- Closes the rear of a round robot base, and carries its buttons. It gets kicked and bumped.
- Datum: the robot's upright axis and the floor; x to the rear.
- Surrounding skin: 280 mm radius at 52.5 mm height, leaning in 1 degree. Its opening spans 58 degrees either side at 75 mm height, from the chassis rim at 51 mm up to 159 mm, with 24 mm upper corners and edges leaning 3 degrees.
- Fixing above: four tabs with 3.8 mm holes at height 146 mm, at x 259, y ±50 and x 172, y ±200, screwed along x.
- Fixing below: two M4 threads at ±45 degrees, 63 mm high, in faces at 276.5 mm radius.
- A 44 mm round charging port passes through at y 0, 92 mm high.
- Buttons: a 22 mm emergency stop, 20 mm tall, on one side; 19 and 16 mm push buttons on the other, safe from chance knocks.
- Splashes; 1,500 a year.

Kicks decide the material: polycarbonate, moulded with a 3 mm wall. The face carries on the skin's cone, with a 0.3 mm gap at the opening's sides and top, and 1.5 mm above the chassis rim.

Each button group sits in a flared pocket whose floor is 62 x 36 mm, centred 29.5 degrees off the middle and 124 mm high. The floor lies at 264 mm radius, nearly 15 mm deep. The push buttons are well sunk there, while the 20 mm stop stands about 5 mm proud and can still be hit. The pocket's sides flare enough to leave the mould, which opens along x.

The bare panel would put black behind the stop's red head, where ISO 13850 asks for yellow. So the floor of that pocket carries a yellow label, 58 x 32 mm with a 22.3 mm hole. It is stuck on once the panel is drilled, and the button clamps it. Yellow shows 14 mm wide on either side of the 30 mm head, but only 1 mm above and below it.

The holes for buttons and lower screws point outward at an angle to that pull, so they are drilled afterwards. The charging opening faces straight back and is moulded, with 1 mm of clearance all round.

Four bosses meet the tabs and take 2.9 mm tapping screws along x, again in line with the mould.

The part in CadQuery (millimetres):

```python
"""Rear panel."""

from math import cos, radians, sin, tan
import cadquery as cq

BASE_R = 280
RIM_Z = 51
BASE_TOP = 178
SHELL_Z, WALL, DRAFT, SEAM = RIM_Z + 1.5, 3, 1, 0.3
SHUT_DRAFT = 3  # edges along which a mould's halves shut on each other lean by this
PANEL_TOP, PANEL_ANGLE, PANEL_CORNER, PANEL_WAIST = 159, 58, 24, 75  # the angle holds at the waist's height
SKIRT_SCREW_Z = 63
SKIRT_HOLE = 4.8
PANEL_SCREW_ANGLE = 45
TAB_Z = 146
TABS = [(259, 50), (259, -50), (172, 200), (172, -200)]
RECESS_ANGLE, RECESS_R, RECESS_Z, RECESS_W, RECESS_H = 29.5, 264, 124, 62, 36
BUTTON_PITCH, STOP_HOLE, POWER_HOLE, RESET_HOLE = 32, 22.3, 19.2, 16.2  # the push buttons' pitch, then the panel holes: 22.3 and 16.2 are IEC 60947-5-1 sizes, which have none for 19 mm buttons
CHARGE_Z = 92
CHARGE_D = 44


def radial(angle, r, z):
    """An upright plane at radius r that faces outward; its y is up."""
    c, s = cos(radians(angle)), sin(radians(angle))
    return cq.Plane(origin=(r * c, r * s, z), xDir=(-s, c, 0), normal=(c, s, 0))


def lean(height, angle=DRAFT):
    return height * tan(radians(angle))


def wall_r(z):
    """Outer radius of the base's skin at a height."""
    return BASE_R - lean(z - SHELL_Z)


def panel_window(inset=0):
    """The sector that an end panel fills."""
    low = SHELL_Z - 10
    slope, shift = tan(radians(PANEL_ANGLE)), (inset - lean(PANEL_WAIST - low, SHUT_DRAFT)) / cos(radians(PANEL_ANGLE))
    sector = [(100, shift - 100 * slope), (350, shift - 350 * slope), (350, 350 * slope - shift), (100, 100 * slope - shift)]
    return (
        cq.Workplane("XY", origin=(0, 0, low))
        .polyline(sector).close()
        .extrude(PANEL_TOP - inset - low, taper=SHUT_DRAFT)
        .edges(">Z and (not |Y)").fillet(PANEL_CORNER - inset)
    )


def drum(inset, low=SHELL_Z - 60):
    """The cone of the base's side wall, carried on above and below."""
    high = BASE_TOP + 40 + inset
    return (
        cq.Workplane("XZ")
        .polyline([(0, low), (wall_r(low) - inset, low), (wall_r(high) - inset, high), (0, high)]).close()
        .revolve(360, (0, 0, 0), (0, 1, 0))
    )


def recess(side, grow):
    """The flared pocket round the buttons of the rear panel."""
    floor = radial(side * RECESS_ANGLE, RECESS_R - grow, RECESS_Z)
    depth = 18 + grow
    w, h = RECESS_W + grow, RECESS_H + 1.3 * grow
    inner = cq.Sketch().rect(w, h).vertices().fillet(4 + grow)
    outer = cq.Sketch().rect(w + 1.8 * depth, h + 0.7 * depth).vertices().fillet(8 + grow)
    return (
        cq.Workplane(floor)
        .placeSketch(inner, outer.moved(cq.Location(cq.Vector(0, 0, depth))))
        .loft(ruled=True)
        .faces(cq.selectors.NearestToPointSelector(floor.origin.toTuple()))
        .edges().fillet(WALL / 2 + grow)
    )


def cone(r1, r2, height, x, y, z):
    """A cone along +X from a point."""
    return cq.Solid.makeCone(r1, r2, height, cq.Vector(x, y, z), cq.Vector(1, 0, 0))


def panel_moulding():
    room = drum(WALL).cut(recess(1, WALL)).cut(recess(-1, WALL))
    room = (
        room.faces("%CONE").sort(lambda f: f.Area())[-1]
        .edges().filter(lambda e: SHELL_Z < e.Center().z < PANEL_TOP and e.geomType() != "LINE")
        .fillet(WALL / 2)
    )
    for x, y in TABS:
        room = room.cut(cone(3, 3.4, 24, x, y, TAB_Z))

    part = (
        drum(0, SHELL_Z)
        .cut(recess(1, 0))
        .cut(recess(-1, 0))
        .intersect(panel_window(SEAM))
        .cut(room)
    )
    for x, y in TABS:
        part = part.cut(cone(1.25, 1.15, 10, x, y, TAB_Z))
    return part.cut(cone(CHARGE_D / 2 + 1.3, CHARGE_D / 2 + 1, 12, BASE_R - 10, 0, CHARGE_Z))


PANEL_SCREWS = [radial(a, wall_r(SKIRT_SCREW_Z), SKIRT_SCREW_Z) for a in (PANEL_SCREW_ANGLE, -PANEL_SCREW_ANGLE)]
REAR_STOP = radial(-RECESS_ANGLE, RECESS_R, RECESS_Z)  # on a yellow label, 58 x 32, stuck to the pocket's floor after drilling
BUTTONS = radial(RECESS_ANGLE, RECESS_R, RECESS_Z)
HOLES = [(screw, 0, SKIRT_HOLE) for screw in PANEL_SCREWS] + [
    (REAR_STOP, 0, STOP_HOLE),
    (BUTTONS, -BUTTON_PITCH / 2, RESET_HOLE),
    (BUTTONS, BUTTON_PITCH / 2, POWER_HOLE),
]

result = panel_moulding()
for plane, x, d in HOLES:
    result = result.cut(cq.Workplane(plane).moveTo(x, 0).circle(d / 2).extrude(4, both=True))
```
